A spraying drone's shell parts level into a dome and a belly, both with 2 mm walls, and 2 mm is left between their rims. Seal that gap against spray and rinsing, to IP54. Measured from the machine's upright axis, the rim is a circle of 175 mm radius with four horns at 90°. Each horn's half-width falls from 34 mm at 68 mm out to 21.8 mm at 272 mm out, and its corners blend with a 70 mm radius. A 38 mm arm tube runs along each horn, centred on the seam, and a foam ring round it begins 249 mm out. The dome comes off for service. We build 100 machines a year, and the whole rim between the rings must be covered.

The seal has to fill 2 mm between two thin plastic rims under light screw pressure. Closed-cell foam 3 mm thick does this when squeezed by a third.

The strip is 4 mm wide, twice the wall, so the rims still land on it if dome and belly sit slightly out of line. It follows the rim's outside edge.

One closed ring would have to cross the four arm tubes. I make a quarter instead, running from one foam ring to the next, so four identical pieces close the seam. Each end stops 249 mm out, where the ring takes over, and stays 20.5 mm from the tube's axis. That leaves 1.5 mm beside the tube and narrows the strip to about 2.7 mm at its ends.

The piece is flat and is cut from sheet without a tool of its own. It is glued to the belly, so it stays put when the dome is lifted.

CAD program (build123d, mm):

```python
"""Seam gasket. A quarter of the seam, from one root seal to the next."""

import math
from build123d import *

SHELL_R = 175
SHELL_REACH = 260
FOAM_T, SEAM_GASKET_W, SEAM_GASKET_END = 3, 4, 20.5  # the seam squeezes its gasket by a third
HORN_TIP_R, HORN_ROOT_R, HORN_BLEND, HORN_L = 21.8, 34, 70, SHELL_REACH + 12
SEAL_X = 249
CUT = Mode.SUBTRACT

with BuildPart() as gasket:
    with BuildSketch() as rim:
        Circle(SHELL_R)
        with PolarLocations(0, 4):
            Polygon((HORN_L / 4, -HORN_ROOT_R), (HORN_L, -HORN_TIP_R), (HORN_L, HORN_TIP_R), (HORN_L / 4, HORN_ROOT_R), align=None)
        fillet(rim.vertices().filter_by(lambda v: math.hypot(v.X, v.Y) < SHELL_REACH), HORN_BLEND)
        offset(amount=-SEAM_GASKET_W, mode=CUT)
        with Locations((SEAM_GASKET_END, SEAM_GASKET_END)):
            Rectangle(SEAL_X - SEAM_GASKET_END, SEAL_X - SEAM_GASKET_END, align=Align.MIN, mode=Mode.INTERSECT)
    extrude(amount=FOAM_T)

result = gasket.part
```
